300 of these are needed a year, one for each wrapping machine. The arm is the driven half of an eccentric coupling: a roller at its end runs in another arm's slot and turns the shaft that drives the sealing jaws.

- Shaft end: 15.03 mm diameter, 11.5 mm long, with a 5 mm cross hole 6 mm in from the arm's shaft-side face. It must never slip, since it carries the jaws' timing.
- Roller: 45 mm from the shaft's axis, on the side away from the shaft. It is a 16 mm cam follower with an M6 stud 16 mm long and a nut 5.2 mm high.
- The slotted arm fills the space from 14 to 26 mm from the shaft-side face.
- An inductive switch, range 4 mm, looks at the arm's tip from 65 mm off the axis, to sense each turn.
- Load: 950 N across the arm at the roller, up to 230 turns a minute, lightly greased.

950 N at 45 mm is 43 N m at the shaft. A plate 12 mm thick and 36 mm wide, less its 15 mm bore and the 5 mm cross hole, sees about 30 MPa in bending there, so stiffness and a sound grip on the shaft matter more than strength. 12 mm also leaves 2 mm to the slotted arm.

C45 plate is laser-cut to a plain round-ended bar, and the holes for shaft, pin and roller are reamed. The shaft is pressed into the bore, and a 5 mm cross pin secures the angle.

The roller's stud would reach only 4 mm through 12 mm of plate, too little for its nut. A 16 mm recess, 3 mm deep, on the shaft side leaves 7 mm. The rounded tip ends 63 mm from the axis, so it passes the switch at 2 mm, half its range. The arm is blackened against rust.

CAD program (CadQuery, mm):

```python
"""Crank arm."""

import cadquery as cq

CRANK_RADIUS = 45

ARM_PIN = 5
ARM = 12
ARM_BORE = 15


def arm_pin_hole():
    return (
        cq.Workplane("XZ", origin=(0, 0, -ARM / 2))
        .circle(ARM_PIN / 2)
        .extrude(20, both=True)
    )


ROLLER_STUD, ROLLER_NUT = 6, 3

arm = (
    cq.Workplane("XY")
    .moveTo(CRANK_RADIUS / 2, 0)
    .slot2D(CRANK_RADIUS + 36, 36)
    .extrude(-ARM)
    .moveTo(0, 0)
    .hole(ARM_BORE)
    .cut(arm_pin_hole())
    .moveTo(CRANK_RADIUS, 0)
    .cboreHole(ROLLER_STUD, 16, ROLLER_NUT)  # cam follower KR16
)

result = arm
```
